At the back of an adjustable server rail, this bracket joins the depth slider to the rear rack post. From its post face, the rack unit's middle and the opening's edge: two pegs with 3.5 mm tails sit at ±15.9 and 7.1 outboard; a 1.5 mm thick hook in the same plane pivots on a 3 mm pin 10 ahead and 8 below, its 4 mm high neck (0.5 to 4.5 below) passing through to the post and needing stops at both ends of a 14° upward swing, while its leg, with a plastic release on the end, stands up to 21.8 above and swings as far as 18.8 ahead; and the slider's flat face lies 9.7 outboard with 3.1 mm holes 39 and 53 ahead, 5.7 above and 3.3 below. It must stay within 44.45 mm of height and the post's 15.88 mm face, close over a channel end reaching from 17.3 below to 19.7 above, and take 176 N vertically; 200,000 a year, indoors.

One blank of 1.8 mm S355 from a progressive die does it all, zinc plated. The post flange is bent from the outer face, which lies 15.8 mm outboard, and is 43.6 high. Its notch is 6.7 mm high for a 4 mm neck, so its two edges are the hook's stops. The pivot's hole is countersunk on the outer face, so that the pin can be staked flush.

The slider lies deeper than the face. I cut a 20 mm wide tongue from the face and step it down at 50° onto the slider, with round reliefs at its roots. At the nearer rivets the load gives 176 × 39 = 6.9 N·m, and the tongue, less its two holes, has about 97 mm³: 71 MPa.

Top and bottom walls stiffen the face. They stand 40 mm apart inside, so the 37 mm channel end enters between them when the rail is short. The top one ends 21 mm ahead of the post face, 2 mm clear of the release at full swing.

CAD program (FreeCAD, mm):

```python
"""Rear bracket, in the rail's frame.

x runs back from the front bracket's post face, 530 ahead of this one's; y up from the channel's middle,
1.2 above the rack unit's; z outward from the opening's edge. post_flange is drawn upside down, from this
bracket's own post face and the unit's middle, and REAR_END turns it into place.
"""

from math import copysign, cos, radians, sin, tan

import FreeCAD as App
import Part
from FreeCAD import Vector

OPENING = 450.85
COLUMNS = 465.1
BRACKET_HEIGHT = 43.6  # nothing hangs below the unit
PEG_PITCH = 31.75  # the outer holes of one unit
PEG_OUT = (COLUMNS - OPENING) / 2
FACE_OUT = 15.8  # within the post's face of 15.88
SPAN = 530  # between the flanges, closed; the posts must stand 556 apart for the hooks to go in
RAISE = 1.2
SUPPORT_END = 497
SLIDER_FACE = 9.7
BRACKET_T, BRACKET_R = 1.8, 1.5
BRACKET_BEND = BRACKET_T + BRACKET_R
RIVET = 3
REAR_START, REAR_TONGUE, REAR_TONGUE_START, JOGGLE = 478, 20, 472, 50
WALL_REACH = -3  # z of the free edges of the rear bracket's walls
REAR_RIVETS = [(x, y) for x in (477, 491) for y in (4.5, -4.5)]
REAR_HOLES = [(507, 7.5, 2.5), (517.5, 7.5, 2.5), (511.5, 12, 2), (511.5, 3, 2), (485, 0, 2)]  # x, y, diameter
REAR_SEAM, SEAM_WIDTH, SEAM_DEPTH = [(514.4, 5.5, 13, 90), (509, 15, 6, 0)], 0.6, 0.2  # x, y, length, angle
REAR_WINDOW, TOP_NOTCH, RELIEF = (484, 5.5), 500, 3.6
TOP_WALL_END, BOTTOM_WALL_END = 509, 523
CORNER_WINDOW = 7  # above and below the unit's middle
PLATE_T = 1.5
PEG_TAIL = 3.5
HOOK_PIVOT, HOOK_SWING = (10, 8), 14  # ahead of the post face and below the unit's middle; degrees
PIVOT_SINK = 4.6  # the pivot is staked flush
NECK_TOP, NECK_BOTTOM = 4.5, 0.5

X, Y, Z = Vector(1, 0, 0), Vector(0, 1, 0), Vector(0, 0, 1)


def strip(bends, leg, t):
    """Section of a strip that starts along x: (flat, angle, inside radius) for each bend, then a leg."""
    sides = []
    ends = []
    for side in (0, t):
        edges = []
        at, way = Vector(0, side, 0), 0
        for flat, angle, radius in bends:
            if flat:
                corner = at + Vector(cos(way), sin(way), 0) * flat
                edges.append(Part.LineSegment(at, corner).toShape())
                at = corner
            r = copysign(radius + (t - side if angle > 0 else side), angle)
            middle, end = [
                at + Vector(sin(a) - sin(way), cos(way) - cos(a), 0) * r
                for a in (way + radians(angle) / 2, way + radians(angle))
            ]
            edges.append(Part.Arc(at, middle, end).toShape())
            at, way = end, way + radians(angle)
        end = at + Vector(cos(way), sin(way), 0) * leg
        edges.append(Part.LineSegment(at, end).toShape())
        sides.append(edges)
        ends.append(end)
    near, far = sides
    tip = Part.LineSegment(*ends).toShape()
    root = Part.LineSegment(Vector(0, t, 0), Vector(0, 0, 0)).toShape()
    return Part.Face(Part.Wire(near + [tip] + far[::-1] + [root]))


def flange(origin, heading, way, bends, leg, t, width):
    """A bent strip that starts at origin along heading (degrees from x), and bends up (way 1) or down (-1)."""
    along = Vector(cos(radians(heading)), sin(radians(heading)), 0)
    up = Vector(0, 0, way)
    across = along.cross(up)
    solid = strip(bends, leg, t).extrude(Vector(0, 0, width))
    solid.Placement = App.Placement(origin - across * (width / 2), App.Rotation(along, up, across, "XYZ"))
    return solid


def drill(holes, d):
    """Through holes along z."""
    return [Part.makeCylinder(d / 2, 2 * FACE_OUT, Vector(x, y, -FACE_OUT)) for x, y in holes]


def window(middle, size, radius, axis):
    """A box about its middle, rounded along an axis, as a tool to cut with."""
    box = Part.makeBox(size.x, size.y, size.z, middle - size * 0.5)
    edges = [e for e in box.Edges if abs(e.tangentAt(e.FirstParameter).dot(axis)) > 0.5]
    return box.makeFillet(radius, edges)


def post_flange(length):
    """The end of a bracket: its face from x = length, and the flange that bears on the post."""
    bend, swing = BRACKET_BEND, radians(HOOK_SWING)
    low = HOOK_PIVOT[1] - (HOOK_PIVOT[1] - NECK_BOTTOM) / cos(swing) - HOOK_PIVOT[0] * tan(swing)
    part = flange(Vector(length, 0, FACE_OUT), 180, -1, [(length - bend, 90, BRACKET_R)], FACE_OUT - bend - 0.5, BRACKET_T, BRACKET_HEIGHT)
    part = part.makeFillet(2, [e for e in part.Edges if e.CenterOfMass.z < 0.6 and e.Length < 2 * BRACKET_T])
    for y in (PEG_PITCH / 2, -PEG_PITCH / 2):
        part = part.cut(Part.makeCylinder(PEG_TAIL / 2 + 0.05, BRACKET_T, Vector(0, y, PEG_OUT), X))
    # the notch's sides stop the hook both ways
    notch = Vector(4 * BRACKET_T, NECK_TOP - low, 2 * (PEG_OUT + PLATE_T + 0.25))
    part = part.cut(window(Vector(0, (NECK_TOP + low) / 2, 0), notch, 0.9, X))
    # windows through the corner
    for y in (CORNER_WINDOW, -CORNER_WINDOW):
        part = part.cut(window(Vector(0, y, FACE_OUT), Vector(12, 4, 2 * (bend + 0.5)), 0.9, Z))
    pivot = Vector(*HOOK_PIVOT, FACE_OUT)
    part = part.cut(Part.makeCylinder((RIVET + 0.1) / 2, BRACKET_T + 1, pivot, -Z))
    return part.cut(Part.makeCone(PIVOT_SINK / 2, 0, PIVOT_SINK / 2, pivot, -Z))


REAR_END = App.Placement(Vector(SPAN, -RAISE, 0), App.Rotation(Z, 180))

bend, angle, curve = BRACKET_BEND, radians(JOGGLE), BRACKET_BEND + BRACKET_R
slope = (FACE_OUT - SLIDER_FACE - BRACKET_T - curve * (1 - cos(angle))) / sin(angle)
start = SUPPORT_END - 1
root = start + curve * sin(angle) + slope * cos(angle)

part = post_flange(SPAN - REAR_START)
part.Placement = REAR_END

for side, end in ((1, TOP_WALL_END), (-1, BOTTOM_WALL_END)):  # top and bottom wall, each with a relief at its end
    edge = side * (BRACKET_HEIGHT / 2 - bend) - RAISE
    corner = Vector(REAR_START, min(edge, edge + side * bend), FACE_OUT - BRACKET_T)
    part = part.cut(Part.makeBox(end + BRACKET_T - REAR_START, bend, BRACKET_T, corner))
    wall = flange(Vector((REAR_START + end) / 2, edge, FACE_OUT), 90 * side, -1, [(0, 90, BRACKET_R)], FACE_OUT - bend - WALL_REACH, BRACKET_T, end - REAR_START)
    wall = wall.makeFillet(1.5, [e for e in wall.Edges if e.CenterOfMass.z < WALL_REACH + 0.1 and e.Length < 2 * BRACKET_T])
    part = part.fuse(wall)

# notch in the top wall
part = part.cut(window(Vector(TOP_NOTCH, BRACKET_HEIGHT / 2, WALL_REACH), Vector(9, BRACKET_HEIGHT, 20), 1, Y))

# the tongue is cut from the face and stepped down to the slider
gap = REAR_TONGUE + 2 * BRACKET_T
part = part.cut(Part.makeBox(root - REAR_START, gap, BRACKET_T, Vector(REAR_START, -gap / 2, FACE_OUT - BRACKET_T)))
relief = (REAR_TONGUE + RELIEF) / 2
part = part.cut(drill([(root - 1, relief), (root - 1, -relief), (REAR_WINDOW[0] + 2, -relief)], RELIEF))
tongue = flange(Vector(root, 0, FACE_OUT), 180, -1, [(0, JOGGLE, BRACKET_R), (slope, -JOGGLE, BRACKET_R)], start - REAR_TONGUE_START, BRACKET_T, REAR_TONGUE)
tongue = tongue.makeFillet(2, [e for e in tongue.Edges if e.CenterOfMass.x < REAR_TONGUE_START + 0.1 and e.Length < 2 * BRACKET_T])
part = part.fuse(tongue)

part = part.cut(drill(REAR_RIVETS, RIVET + 0.1))
for x, y, d in REAR_HOLES:
    part = part.cut(drill([(x, y)], d))
part = part.cut(window(Vector(*REAR_WINDOW, SLIDER_FACE), Vector(5, 3.5, 4 * BRACKET_T), 0.9, Z))

# window in the step
part = part.cut(flange(Vector(root + 0.5, 0, FACE_OUT), 180, -1, [(0.5, JOGGLE, BRACKET_R)], slope / 3, BRACKET_T, 2.5))

for x, y, length, turn in REAR_SEAM:
    seam = Part.makeBox(length, SEAM_WIDTH, 2 * SEAM_DEPTH, Vector(-length / 2, -SEAM_WIDTH / 2, -SEAM_DEPTH))
    seam.Placement = App.Placement(Vector(x, y, FACE_OUT), App.Rotation(Z, turn))
    part = part.cut(seam)

result = part.removeSplitter()
Part.show(result)
```
